We need 20,000 rotor pods a year, four for each small quadcopter. A pod sits at the end of a boom, carries one motor and one geared rotor, and is also the landing foot. Measure from the rotor axis at floor level, x outboard.

- Boom: carbon rod 3.5 mm square, corners R0.2, axis z 31, ending at x -21. Permanent.
- Motor: 8.5 mm diameter, 20 long, axis x -11.55, lower face z 24.3. Pupils replace it by hand. Its two leads, 0.8 mm each, are pressed side by side into an open clip on the pod's +y side, at x -23.8, z 28.4.
- Its pinion: 4.4 mm diameter, z 20 to 23.1.
- Rotor shaft: 1.96 mm, in two bronze bushes 4 mm outside and 2 long, at z 23.3 to 25.3 and 40.5 to 42.5.
- Gear: 19.9 mm diameter, z 20.5 to 22.5, rising 0.3 in flight. It goes on from below.
- Propeller hub: from z 46 up.

A hard landing pushes up with 24 N at x 11.4. Lift is 0.6 N.

The gears need bearings and motor seat in line, so I make these one piece with the foot, injection moulded in PA6-GF30. The mould parts on the plane of symmetry. Cores from below, above and the boom's side form the hollows.

A cage 24 mm across surrounds the gear and reaches the floor. It is cut away to a 5 mm outboard strut and two sloping legs. The spoke along the boom is 1.4 mm wide and deepens to 3.8 mm at the column. Alone it would carry the 24 N at about 60 MPa; at its outer depth of 1.9 mm throughout, the root would see 230 MPa.

The motor is centred by an 8.54 mm seat. Higher up, an 8.62 mm ring grips it with two beads that press 0.1 mm each, so it still pulls out by hand.

Each bush is pressed against a shoulder. The boom is bonded into a socket 3.6 mm square and 9.7 mm deep.

The part in build123d (millimetres):

```python
"""Pod."""

import functools
import math
from build123d import *

DRAFT = 1
LEAN = math.tan(math.radians(DRAFT))
LEAD_IN = 0.3
CRUSH, CRUSH_R = 0.1, 0.45  # height and radius of the beads that keep a push fit tight
ARM = 105  # centre to rotor axis
BOOM, BOOM_LENGTH = 3.5, 60  # stock pultruded rod; solid, so that a 24 N landing shears it with 45 MPa at most in the socket at its other end, in the quadcopter's middle
BOOM_Z, BOOM_START, BOOM_CORNER = 31, 24, 0.2
BOOM_SOCKET = BOOM + 0.1  # the boom slides in to its stop, with a bond line of 0.05 for epoxy
MODULE, GEAR_TEETH, PINION_TEETH = 0.3, 65, 12
MOTOR_X = -MODULE * (GEAR_TEETH + PINION_TEETH) / 2
MOTOR_D = 8.5
MOTOR_Z = 24.3
MOTOR_BORE, MOTOR_MOUTH = MOTOR_D + 0.04, MOTOR_D + 0.12  # the seat centres the motor, and the wider ring springs on two beads, so that a worn motor is drawn out by hand
CAGE_D, CAGE_WALL, CAGE_TOP = 24, 1.3, 25
RING_Z, FOOT_HEIGHT, STRUT_WIDTH, WINDOW_CORNER = 22.2, 2.7, 5, 0.7
CAGE_WINDOW = [(-1.5, RING_Z), (-4.3, 21.3), (-5.5, 18.6), (-4.4, 15.3), (-1.8, 11.7), (0.7, 7.2), (1.7, 4.2), (2.3, 3.1), (3.4, FOOT_HEIGHT)]  # x, z
CAGE_HEEL = [(-13, 18.2), (-10.6, 17.9), (-8.8, 16.5), (-6.8, 14.3), (-3.9, 10.4), (-1.6, 6), (-0.9, 2.6), (-0.3, 0.9), (1.2, 0)]  # x, z
SPOKE, SPOKE_HEIGHT, MAIN_SPOKE, BOSS_Z = 0.8, 1.3, 1.4, 23.3  # the main spoke runs along the boom and takes the landing
COLUMN_D, COLUMN_BORE, COLUMN_TOP, COLUMN_RIB = 5, 2.6, 42.5, 1
BOSS_D, BOSS_HEIGHT = 6.4, 3.4
SPOKE_ROOT = 3.8  # the main spoke deepens toward the column
HOLDER_D, BRIDGE_Z, BRIDGE_DEPTH, BRIDGE_RAIL = 10.4, 38, 2.1, 1
CRADLE_X, CRADLE_WIDTH = -6.3, 3  # the rib that bears on the motor's outboard side
PINION_ROOM_D, PINION_ROOM_Z = 5.3, 19.5
BLOCK_X, BLOCK_END, BLOCK_WIDTH, BLOCK_Z, BLOCK_TOP, BLOCK_WALL = -25.7, -15.7, 5.4, 20.8, 39, 0.9
SOCKET_X, SOCKET_HEIGHT = -30.7, 7.4
GLUE_WELL = 2.6  # behind the boom's stop
POCKET_CORNER, SOCKET_CORNER = 0.7, BOOM_CORNER + (BOOM_SOCKET - BOOM) / 2  # inside the block's two pockets, and in the boom's socket and glue well
MOTOR_LEAD_D, GRIP_SQUEEZE = 0.8, 0.2  # the ribs pinch the leads' insulation
GRIP_GAP, GRIP_RIB, GRIP_HEIGHT, GRIP_LENGTH = 2 * MOTOR_LEAD_D - GRIP_SQUEEZE, 0.9, 1, 3
POD_GRIP_X = -23.8
POD_GRIP_Z = 28.4
BUSH_D = 4
BUSH_LENGTH = 2
BUSH_SEAT = BUSH_D - 0.02  # with three beads; shaft and shoulder shut the bush in
UP = (Align.CENTER, Align.CENTER, Align.MIN)


def turned(profile):
    """A solid of revolution about z, from (radius, z) corners."""
    with BuildPart() as part:
        with BuildSketch(Plane.XZ):
            Polygon(*profile, align=None)
        revolve(axis=Axis.Z)
    return part.part


def across(profile, half):
    """An (x, z) profile drawn out to both sides of y = 0, with draft."""
    with BuildPart() as part:
        with BuildSketch(Plane.XZ):
            Polygon(*profile, align=None)
        extrude(amount=half, taper=DRAFT, both=True)
    return part.part


def bead(start, way, length):
    """A crush bead that rises from nothing at start."""
    with BuildPart() as part:
        with Locations(Plane(origin=start, z_dir=way)):
            add(turned([(0, 0), (CRUSH_R - 2 * CRUSH, 0), (CRUSH_R, 1.2), (CRUSH_R, length), (0, length)]))
    return part.part


def lengthwise(profile, x0, x1):
    """A (y, z) profile drawn out from x0 to x1."""
    with BuildPart() as part:
        with BuildSketch(Plane.YZ.offset(x0)):
            Polygon(*profile, align=None)
        extrude(amount=x1 - x0, dir=(1, 0, 0))
    return part.part


def lead_grip():
    """Two ribs along x that stand on z = 0, with a lead-in between their tops."""
    inner, outer = GRIP_GAP / 2, GRIP_GAP / 2 + GRIP_RIB
    with BuildPart() as grip:
        add(lengthwise([(inner, -0.2), (outer, -0.2), (outer, GRIP_HEIGHT), (inner + LEAD_IN, GRIP_HEIGHT), (inner, GRIP_HEIGHT - LEAD_IN)], -GRIP_LENGTH / 2, GRIP_LENGTH / 2))
        mirror(about=Plane.XZ)
    return grip.part


def bush_beads(mouth_z, way):
    """Three beads in a bush's seat."""
    return [Rot(0, 0, 120 * k) * bead((BUSH_D / 2 - CRUSH + CRUSH_R, 0, mouth_z + way * LEAD_IN), (0, 0, way), BUSH_LENGTH) for k in range(3)]


def along_x(stations, corner=0):
    """A ruled solid through rectangles (x, width, height, z of the middle), with round corners if a radius is given."""
    with BuildPart() as part:
        for x, width, height, z in stations:
            with BuildSketch(Plane.YZ.offset(x)) as section:
                with Locations((0, z)):
                    Rectangle(width, height)
                if corner:
                    fillet(section.vertices(), corner)
        loft(ruled=True)
    return part.part


def pocket(stations):
    """The room in a blind pocket along x, with round corners and a round floor edge."""
    with BuildPart() as room:
        add(along_x(stations))
        fillet(room.edges().group_by(Axis.X)[-1] + room.edges().group_by(Axis.X)[1], POCKET_CORNER)
    return room.part


def cage_cutter(curve, way, y_from, far_x, far_z, corner=0):
    """One side's steel for an opening in the cage: the curve, closed through far_x and far_z, and growing with y. corner rounds its tip."""
    faces, tip = [], [(y_from + 0.3 * corner, 0.3 * corner), (y_from + corner, 0)] if corner else []
    for y, short in [(y_from, corner), *tip, (CAGE_D / 2 + 1, 0)]:
        grow = y * LEAN * 1.2 - short
        edge = Edge.make_spline([(x, y, z) for x, z in curve], [Vector(t[0], 0, t[1]).normalized() for t in way], scale=False)
        spots = [edge.position_at(k / 24) + edge.tangent_at(k / 24).cross(Vector(0, -grow, 0)) for k in range(25)]
        first, last = spots[0], spots[-1]
        if far_z is None:
            corners = [(far_x, y, last.Z), (far_x, y, first.Z)]
        else:
            corners = [(last.X + 1, y, far_z), (far_x, y, far_z), (far_x, y, first.Z)]
        path = [last, *corners, first]
        faces.append(Wire([Edge.make_spline(spots, parameters=list(range(25))), *(Edge.make_line(a, b) for a, b in zip(path, path[1:]))]))
    return Solid.make_loft(faces, ruled=True)


@functools.cache
def pod_outside():
    """The pod as the two mould halves form it, before the three cores."""
    cage_r, column_r, boss_r, holder_r = CAGE_D / 2, COLUMN_D / 2, BOSS_D / 2, HOLDER_D / 2
    bridge_rise = COLUMN_TOP - 0.1 - BRIDGE_DEPTH - BRIDGE_Z
    with BuildPart() as bridge:
        with BuildSketch(Plane.XY.offset(BRIDGE_Z - 1)):
            Polygon(*bridge_flanks(0), align=None)
            with Locations((MOTOR_X, 0)):
                Circle(holder_r)
        extrude(amount=COLUMN_TOP - BRIDGE_Z + 2)
        start = MOTOR_X - holder_r - 0.5
        add(across([(start, BRIDGE_Z), (0.5, BRIDGE_Z + bridge_rise), (0.5, BRIDGE_Z + bridge_rise + BRIDGE_DEPTH), (start, BRIDGE_Z + BRIDGE_DEPTH)], holder_r + 1), mode=Mode.INTERSECT)
    with BuildPart() as pod:
        # cage, with the motor's seat let into its top ring
        Cylinder(cage_r, CAGE_TOP + 1, align=UP)
        with Locations((MOTOR_X, 0, 0)):
            add(turned([(0, BOSS_Z - 0.3), (holder_r, BOSS_Z + 0.2), (holder_r, CAGE_TOP + 1), (0, CAGE_TOP + 1)]))
        add(across([(-20, -1), (20, -1), (20, CAGE_TOP + 0.2), (-20, CAGE_TOP + 0.2)], cage_r + 1), mode=Mode.INTERSECT)
        for cutter in (cage_cutter(CAGE_WINDOW, ((-1, 0), (1, 0)), STRUT_WIDTH / 2, cage_r + 1, None, WINDOW_CORNER), cage_cutter(CAGE_HEEL, ((1, 0), (1, -0.2)), 0, -20, -1)):
            add([cutter, cutter.mirror(Plane.XZ)], mode=Mode.SUBTRACT)
        # column with a bearing boss at each end, and its two ribs
        low, high = BOSS_Z + BOSS_HEIGHT, COLUMN_TOP - BOSS_HEIGHT
        add(turned([(0, BOSS_Z), (boss_r, BOSS_Z), (boss_r, low), (column_r, low + 0.7), (column_r, high - 0.7), (boss_r, high), (boss_r, COLUMN_TOP - 0.1), (BUSH_D / 2, COLUMN_TOP), (0, COLUMN_TOP)]))
        with Locations((0, 0, low - 1)):
            Box(BOSS_D - 0.2, COLUMN_RIB, high - low + 2, align=UP)
        add(across([(0, CAGE_TOP), (cage_r - CAGE_WALL, CAGE_TOP), (cage_r - CAGE_WALL, CAGE_TOP + 0.2), (boss_r - 0.4, BOSS_Z + SPOKE_ROOT), (0, BOSS_Z + SPOKE_ROOT)], MAIN_SPOKE / 2))
        # motor holder: bridge, outboard cradle, and the block that is its inboard cradle
        add(bridge.part)
        with Locations((CRADLE_X, 0, CAGE_TOP - 0.5)):
            Box(2, CRADLE_WIDTH, BRIDGE_Z + bridge_rise - CAGE_TOP + 0.5, align=(Align.MAX, Align.CENTER, Align.MIN))
        inner = MOTOR_X - 2
        add(across([(BLOCK_X, BLOCK_Z), (BLOCK_END, BLOCK_Z), (BLOCK_END, BOSS_Z + 0.5), (inner, BOSS_Z + 0.5), (inner, BLOCK_TOP), (BLOCK_X, BLOCK_TOP)], BLOCK_WIDTH / 2))
        taper = 2 * LEAN * (BLOCK_X - SOCKET_X)
        add(along_x([(SOCKET_X, BLOCK_WIDTH - 0.1 - taper / 2, SOCKET_HEIGHT - taper, BOOM_Z), (BLOCK_X + 0.1, BLOCK_WIDTH - 0.02, SOCKET_HEIGHT, BOOM_Z)]))
        with Locations(Location((POD_GRIP_X, BLOCK_WIDTH / 2, POD_GRIP_Z), (-90, 0, 0))):
            add(lead_grip())
    return pod.part


def bridge_flanks(inset):
    """Corners of the straight rails that run from the motor's ring to the column's upper boss."""
    big, small = HOLDER_D / 2 - 0.05 - inset, BOSS_D / 2 - 0.05 - inset
    sine = (big - small) / -MOTOR_X
    cosine = math.sqrt(1 - sine**2)
    return [(MOTOR_X + big * sine, big * cosine), (MOTOR_X + big * sine, -big * cosine), (small * sine - 0.6, -small * cosine), (small * sine - 0.6, small * cosine)]


@functools.cache
def pod_cores():
    """The hollows that open downward, upward and toward the boom."""
    inner_r, seat_r, bore_r = CAGE_D / 2 - CAGE_WALL, BUSH_SEAT / 2, COLUMN_BORE / 2
    middle, above = (BOSS_Z + COLUMN_TOP) / 2, COLUMN_TOP + 3
    waist_r = bore_r - LEAN * (middle - BOSS_Z - BUSH_LENGTH) * 0.6
    with BuildPart() as below:
        add(turned([(0, -1), (inner_r, -1), (inner_r - 0.6 * LEAN * (CAGE_TOP + 1.3), CAGE_TOP + 0.3), (0, CAGE_TOP + 0.3)]))
        with BuildSketch(Plane.XY.offset(CAGE_TOP + 0.2 - SPOKE_HEIGHT)):
            Rectangle(SPOKE, CAGE_D + 2)
        extrude(amount=3, mode=Mode.SUBTRACT)
        with BuildSketch(Plane.XY.offset(BOSS_Z)):
            Rectangle(CAGE_D + 2, MAIN_SPOKE)
            Circle(BOSS_D / 2)
            with Locations((MOTOR_X, 0)):
                Circle(HOLDER_D / 2)
            with Locations((CRADLE_X - 1, 0)):
                Rectangle(2, CRADLE_WIDTH)
        extrude(amount=3, mode=Mode.SUBTRACT)
        add(turned([(0, BOSS_Z - 1), (seat_r + 0.2, BOSS_Z - 1), (seat_r + 0.2, BOSS_Z), (seat_r, BOSS_Z + LEAD_IN), (seat_r, BOSS_Z + BUSH_LENGTH), (bore_r, BOSS_Z + BUSH_LENGTH), (waist_r, middle), (0, middle)]))
        add(bush_beads(BOSS_Z, 1), mode=Mode.SUBTRACT)
    with BuildPart() as top:
        add(turned([(0, middle), (waist_r, middle), (bore_r, COLUMN_TOP - BUSH_LENGTH), (seat_r, COLUMN_TOP - BUSH_LENGTH), (seat_r, COLUMN_TOP - LEAD_IN), (seat_r + 0.2, COLUMN_TOP), (seat_r + 0.2, above), (0, above)]))
        add(bush_beads(COLUMN_TOP, -1), mode=Mode.SUBTRACT)
        with Locations((MOTOR_X, 0, 0)):
            room_r, mouth_r = PINION_ROOM_D / 2, MOTOR_MOUTH / 2
            add(turned([(0, PINION_ROOM_Z), (room_r - 0.1, PINION_ROOM_Z), (room_r, MOTOR_Z), (MOTOR_BORE / 2, MOTOR_Z), (mouth_r, BRIDGE_Z), (mouth_r, above), (0, above)]))
        ring_top = BRIDGE_Z + BRIDGE_DEPTH + 0.6
        add([bead((MOTOR_X, s * (MOTOR_D / 2 - CRUSH + CRUSH_R), ring_top), (0, 0, -1), ring_top - MOTOR_Z) for s in (1, -1)], mode=Mode.SUBTRACT)
        with BuildSketch(Plane.XY.offset(BRIDGE_Z)):
            Polygon(*bridge_flanks(BRIDGE_RAIL), align=None)
            with Locations((MOTOR_X, 0)):
                Circle(CRADLE_X - MOTOR_X + 0.3, mode=Mode.SUBTRACT)
            Circle(BOSS_D / 2 + 0.1, mode=Mode.SUBTRACT)
        extrude(amount=above - BRIDGE_Z)
    with BuildPart() as side:
        stop, back, out = BOOM_START + BOOM_LENGTH - ARM, BLOCK_END - 1.3, SOCKET_X - 1
        mouth = BOOM_SOCKET + LEAD_IN
        add(along_x([(out, mouth, mouth, BOOM_Z), (SOCKET_X, mouth, mouth, BOOM_Z), (SOCKET_X + 2 * LEAD_IN, BOOM_SOCKET, BOOM_SOCKET, BOOM_Z), (stop, BOOM_SOCKET, BOOM_SOCKET, BOOM_Z)], SOCKET_CORNER))
        add(along_x([(stop, GLUE_WELL, BOOM - 0.2, BOOM_Z), (back, GLUE_WELL - 0.15, BOOM - 0.35, BOOM_Z)], SOCKET_CORNER))
        width, taper = BLOCK_WIDTH - 2 * BLOCK_WALL, 2 * LEAN * (back - BLOCK_X)
        for z0, z1 in ((BLOCK_Z + BLOCK_WALL, BOOM_Z - SOCKET_HEIGHT / 2 - 0.2), (BOOM_Z + SOCKET_HEIGHT / 2 + 0.2, BLOCK_TOP - BLOCK_WALL)):
            add(pocket([(BLOCK_X - 0.5, width, z1 - z0, (z0 + z1) / 2), (back, width - taper, z1 - z0 - taper, (z0 + z1) / 2)]))
    return below.part, top.part, side.part


with BuildPart() as pod:
    add(pod_outside())
    for core in pod_cores():
        add(core, mode=Mode.SUBTRACT)

result = pod.part
```
